Wanted: the rear wall of the torsion box in a drone's centre wing. One per aircraft, 100 a year.

The datum is the wing's leading edge. Ribs end 440 mm behind it, and a foam core starts at 444.5 mm; the wall stands between them. Above and below are carbon sheets, 35.1 mm apart at 443 mm and slightly more further forward. The upper one slopes down aft at 14°, the lower one up at 2°. The end ribs' inner faces are 1785 mm apart.

The tail booms, 740 mm each side of the centre, twist the wing against the pod with 450 N·m each. Spread round the box, that is a shear flow of 14 N/mm in this wall. It is closed in for life, dry but warm in the sun. Every gram counts, though strength comes first.

This is a long, shallow shear wall, so I cut it from 3 mm birch plywood by laser: 1784.9 mm long and 34.8 mm high. The height is taken at the rear face, where the room is least, and leaves a line of adhesive at both carbon sheets. The edges stay square; adhesive fills the wedge under the sloping upper sheet. The ribs butt against the front face, so it needs no slots.

The web is solid and carries 14 / 3 = 4.7 MPa. Handbooks give birch plywood 9.5 MPa or so in panel shear, so it bears twice its load. I left out lightening holes: 26 of 19 mm at 66 mm pitch would save only some 15 g. Across a hole only 15.8 mm of height would remain, and the shear would rise to about 10 MPa, more than the plywood bears. The first web still needs a load test.

The part in CadQuery (millimetres):

```python
"""Centre rear web.

Drawn flat: x runs along the span from the web's right end, y up from the wing's chord line, and z forward
from the middle of its thickness, which stands 441.5 behind the leading edge.
"""

import math
import cadquery as cq

BOND = 0.15  # line of adhesive (methacrylate; epoxy on foam) between a shell and what it is bonded to
FIT = 0.05  # between flat faces that are bonded
THIN = 3
HEAVY = 12
INCIDENCE = 2
UPPER_SLOPE = 0.245  # of the straight runs to the trailing edge
LOWER_SLOPE = math.tan(math.radians(INCIDENCE))
WING_WALL = 1
LINER = 0.5  # carbon sheet at 45 degrees inside both centre skins; with the webs, a box of 13000 N m2 against twist
JOINT_X = 905
JOINT_GAP = 0.5  # each side of the panel joint
WING_FLAP = 110
COVE = 19

LINING = WING_WALL + BOND + LINER + FIT  # from the outside to what is bonded in


def height(slope, ahead):
    """From the chord line to the inside of a skin's straight run, at a distance ahead of the trailing edge."""
    return WING_WALL + FIT + slope * ahead - LINING * math.hypot(1, slope)


CENTRE_HALF = JOINT_X - JOINT_GAP
END_RIB_X = CENTRE_HALF - HEAVY / 2
length = 2 * (END_RIB_X - HEAVY / 2 - FIT)

aft_face = WING_FLAP + COVE  # ahead of the trailing edge, where the room is least
low = -height(LOWER_SLOPE, aft_face)
high = height(UPPER_SLOPE, aft_face)

# lightening holes would raise its shear from 4.7 to 10 MPa
result = cq.Workplane("XY", origin=(0, low, 0)).box(length, high - low, THIN, centered=(False, False, True))
```
